This body swings in a robot's forearm fork and holds the drive that turns the tool. Positions count from the wrist centre, x toward the tool and y along the bend axis. The fork is 78 mm wide. Bearings 60 × 78 × 10 on the left and 55 × 72 × 9 on the right end flush at y = ±37, and their outer rings turn with the body. The bend gear's 43 mm cup is screwed on at y = 21, with a 10 mm centre hole and six M5 on a 19 mm circle; it passes 43 N m at peak. Two mitre gears, 26 mm across, meet at the centre, from the right and from the front. The front one runs in a 28 mm cartridge seated at x = 30 with four M3 on a 40 mm circle. At x = 45 a 72 × 76 mm housing takes four M4 at ±27 × ±31 mm, and a 50 mm gear ring reaches 3 mm inside. Each gear room needs grease access. Make 1,000 yearly.

Three recesses run in toward the centre. The body is sand cast solid in A356, and all three are bored out of it. It is a drum 88 mm across and 74 wide, 2 mm clear of the fork on each side, with a 70 × 76 mm nose.

Both bearings' outer rings turn with the body, so their seats are bored for a press fit; about 4 mm of wall is left round the larger one. On the left, a 46 mm recess takes the cup, and a 10 mm spigot on its floor centres it. Six M5 screws share 43/0.0095/6 = 750 N each. Two of their threads break into the mitre gears' room, so these screws must be sealed.

The right bore is 30 mm and the front one 28 mm, each just clear of its gear. Four M6 grease ports have spot faces for sealed plugs.

CAD program (build123d, mm):

```python
"""Wrist body."""

import math
from functools import cache
from typing import NamedTuple
from build123d import *

X, Y, Z = Vector(1, 0, 0), Vector(0, 1, 0), Vector(0, 0, 1)


class Holes(NamedTuple):
    """Like holes in one face, whose normal points out of the metal."""
    face: Plane
    at: list
    d: float
    depth: float
    kind: str = "through"  # or blind, tapped, tapped through, reamed, reamed to the floor, reamed through
    head: tuple = ()  # counterbore or spot face: diameter, depth
    fine: float = 0  # pitch of a fine thread


class Seat(NamedTuple):
    """A round, flat-bottomed recess. One that fits a part has a lead-in; a spigot may stand in its middle."""
    face: Plane
    d: float
    depth: float
    lead: float = 0
    spigot: float = 0


class Wave(NamedTuple):
    """A cup-type strain wave set. The circular spline seats on z = 0 and the cup hangs below."""
    d: float
    width: float
    pcd: float
    screws: int
    cup: float
    pitch_d: float
    boss: float
    pilot: float
    out_pcd: float
    out_screw: int
    hub: tuple
    bore: float


def on(x, y, z, normal):
    """A face through a point. Its own x lies along X, or along Y if it looks along X."""
    return Plane((x, y, z), Y if abs(normal.X) > 0.9 else X, normal)


def ring(d, count, start=0):
    return [(d / 2 * math.cos(a), d / 2 * math.sin(a)) for a in (math.radians(start + 360 * k / count) for k in range(count))]


def grid(xs, ys):
    return [(x, y) for k, y in enumerate(ys) for x in (xs[::-1] if k % 2 else xs)]


def four(x, y):
    return grid((-x, x), (-y, y))


def mark(face):
    """A drilled witness mark; the two on either side of a joint stand in line at its zero."""
    return Holes(face, CENTRE, 2, 0.5, "blind")


def grease_way(face, length, d=6, spot=()):
    """A tapped mouth for a nipple or plug, and the drilled way behind it. A headless plug comes tight where the thread ends; a headed one on the spot face."""
    mouth = Holes(face, CENTRE, d, d + 2, "tapped", spot)
    return mouth, Holes(face, CENTRE, drill_size(mouth), length, "blind")


def pitch(holes):
    return holes.fine or PITCH.get(holes.d, 0)


def drilled_depth(holes):
    """How deep the drill's full diameter goes."""
    return holes.depth + {"tapped": 3 * pitch(holes), "reamed": min(2, holes.d / 5)}.get(holes.kind, 0)


def drill_size(holes):
    return round(holes.d - {"tapped": pitch(holes) - 0.01, "reamed": 0.5 if holes.d > 13 else 0.2}.get(holes.kind.split()[0], 0), 1)


PITCH = {2.5: 0.45, 3: 0.5, 4: 0.7, 5: 0.8, 6: 1, 8: 1.25, 10: 1.5, 12: 1.75, 14: 2, 16: 2, 20: 2.5}
DRAFT = 1.2
STOCK = 3
LEAD = 0.5
TIGHT = 0.006
PILOT_FIT = 0.005
CENTRE = [(0, 0)]
PLUG_SPOT = (12, 1.5)
WAVE_17 = Wave(d=60, width=6.5, pcd=54, screws=12, cup=21.4, pitch_d=43.2, boss=27.2, pilot=10, out_pcd=19, out_screw=5, hub=(18.8, 4.6), bore=8)
WAVE_14 = Wave(d=50, width=6, pcd=44, screws=8, cup=18.5, pitch_d=35.6, boss=23, pilot=11, out_pcd=17, out_screw=4, hub=(14.6, 4), bore=6)
CUP_SPIGOT = 2


def cup_screws(wave):
    return ring(wave.out_pcd, 6, 30)


WRIST_R, WRIST_HALF, WRIST_NOSE, WRIST_FACE = 44, 37, (70, 76), 45
BEND_BEARING = (60, 78, 10)
IDLE_BEARING = (55, 72, 9)
BEND_CUP_Y, CARTRIDGE_X = 21, 30
WRIST_LEFT, WRIST_RIGHT, WRIST_FRONT = on(0, WRIST_HALF, 0, Y), on(0, -WRIST_HALF, 0, -Y), on(WRIST_FACE, 0, 0, X)
WRIST_LEFT_SEATS = [Seat(WRIST_LEFT, BEND_BEARING[1] - 2 * TIGHT, BEND_BEARING[2], LEAD), Seat(WRIST_LEFT, 72, BEND_BEARING[2] + 1), Seat(WRIST_LEFT, 46, WRIST_HALF - BEND_CUP_Y - CUP_SPIGOT),
                    Seat(WRIST_LEFT, 46, WRIST_HALF - BEND_CUP_Y, spigot=WAVE_17.pilot - 2 * PILOT_FIT)]
WRIST_RIGHT_SEATS = [Seat(WRIST_RIGHT, IDLE_BEARING[1] - 2 * TIGHT, IDLE_BEARING[2], LEAD), Seat(WRIST_RIGHT, 66, IDLE_BEARING[2] + 1), Seat(WRIST_RIGHT, 30, WRIST_HALF - 4)]
WRIST_FRONT_SEATS = [Seat(WRIST_FRONT, WAVE_14.d, 7, LEAD), Seat(WRIST_FRONT, 47, WRIST_FACE - CARTRIDGE_X), Seat(on(CARTRIDGE_X, 0, 0, X), 28, CARTRIDGE_X - 4, LEAD)]
WRIST_CUP_HOLES = Holes(on(0, BEND_CUP_Y, 0, Y), cup_screws(WAVE_17), WAVE_17.out_screw, 8.5, "tapped")
CARTRIDGE_TAPS = Holes(on(CARTRIDGE_X, 0, 0, X), ring(40, 4, 45), 3, 7, "tapped")
WRIST_FRONT_HOLES = Holes(WRIST_FRONT, four(27, 31), 4, 9, "tapped")
WRIST_PORTS = [grease_way(face, length, spot=PLUG_SPOT) for face, length in (
    (on(0, BEND_CUP_Y, -WRIST_R, -Z), 23), (on(0, -14, -WRIST_R, -Z), 30), (on(0, -14, WRIST_R, Z), 30), (on(35, 0, WRIST_NOSE[1] / 2, Z), 16))]
WRIST_MARK = mark(on(0, WRIST_HALF - 2, WRIST_R - 0.7, Z))


def outline(corners):
    """A face through corners (x, y), or (x, y, radius) where one is rounded."""
    with BuildSketch() as shape:
        turn = sum(a[0] * b[1] - a[1] * b[0] for a, b in zip(corners, corners[1:] + corners[:1]))
        Polygon(*[c[:2] for c in (corners if turn > 0 else corners[::-1])], align=None)
        for x, y, radius in (c for c in corners if len(c) > 2):
            fillet(shape.vertices().sort_by_distance((x, y, 0))[0], radius)
    return shape.face()


def oblong(x0, x1, y0, y1, radius=0):
    return outline([(x, y, radius) if radius else (x, y) for x, y in grid((x0, x1), (y0, y1))])


def disc(r, x=0, y=0):
    return Face(Wire.make_circle(r, Plane((x, y, 0))))


def drafted(shape, plane, height, edge=0, draft=DRAFT):
    """A shape drawn out of a plane with draft, its far edge rounded. A negative height goes against the normal."""
    way = plane.z_dir * math.copysign(1, height)
    with BuildPart() as body:
        extrude(plane * shape, abs(height), dir=way)
        if draft:
            add(body.solid().draft(body.faces().filter_by(lambda f: abs(f.normal_at().dot(way)) < 0.01), Plane(plane.origin, z_dir=way), draft), mode=Mode.REPLACE)
        if edge:
            fillet(body.faces().sort_by(Axis(plane.origin, way))[-1].edges(), edge)
    return body.solid()


def spun(corners, plane=Plane.XY):
    """A body of revolution about a plane's normal, from corners (radius, height, rounding); here it shapes the cutters for holes and seats."""
    return plane * Solid.revolve(Plane.XZ * outline(corners), 360, Axis.Z)


def slab(shape, plane, start, end):
    return Solid.extrude(plane.offset(start) * shape, plane.z_dir * (end - start))


def drill(*patterns):
    """Takes hole patterns out of the piece that is being built."""
    for holes in patterns:
        r, core, deep = holes.d / 2, drill_size(holes) / 2, drilled_depth(holes)
        mouth = [(holes.head[0] / 2, 1), (holes.head[0] / 2, -holes.head[1]), (r, -holes.head[1])] if holes.head else [(r, 1)]
        if "through" in holes.kind:
            end = [(r, -deep - 0.5), (0, -deep - 0.5)]
        else:
            end = [(r, -holes.depth), *([(core, -holes.depth), (core, -deep)] if deep > holes.depth else []), (0, -deep - core * math.tan(math.radians(20)))]
        tool = spun([(0, 1), *mouth, *end])
        add([holes.face.location * Pos(*p) * tool for p in holes.at], mode=Mode.SUBTRACT)


def bore(*seats):
    """Takes seats out of the piece that is being built."""
    for seat in seats:
        r, inner = seat.d / 2, seat.spigot / 2
        mouth = [(r + seat.lead, 0.5), (r + seat.lead, 0), (r, -seat.lead)] if seat.lead else [(r, 0.5)]
        add(spun([(inner, 0.5), *mouth, (r, -seat.depth), (inner, -seat.depth)], seat.face), mode=Mode.SUBTRACT)


def face_off(face, shape, height=STOCK + 2):
    """Takes the machining stock off a face."""
    add(slab(shape, face, 0, height), mode=Mode.SUBTRACT)


@cache
def wrist_casting():
    with BuildPart() as body:
        for way in (1, -1):
            add(drafted(disc(WRIST_R), Plane.XZ, way * (WRIST_HALF + 2)))
            add(drafted(oblong(0, WRIST_FACE + STOCK, -WRIST_NOSE[1] / 2, WRIST_NOSE[1] / 2), Plane.XZ, way * WRIST_NOSE[0] / 2, 3))
    return body.solid()


with BuildPart() as body:
    add(wrist_casting())
    for face in (WRIST_LEFT, WRIST_RIGHT, WRIST_FRONT):
        face_off(face, disc(60))
    bore(*WRIST_LEFT_SEATS, *WRIST_RIGHT_SEATS, *WRIST_FRONT_SEATS)
    drill(WRIST_CUP_HOLES, CARTRIDGE_TAPS, WRIST_FRONT_HOLES, WRIST_MARK, *(holes for port in WRIST_PORTS for holes in port))

result = body.part
```
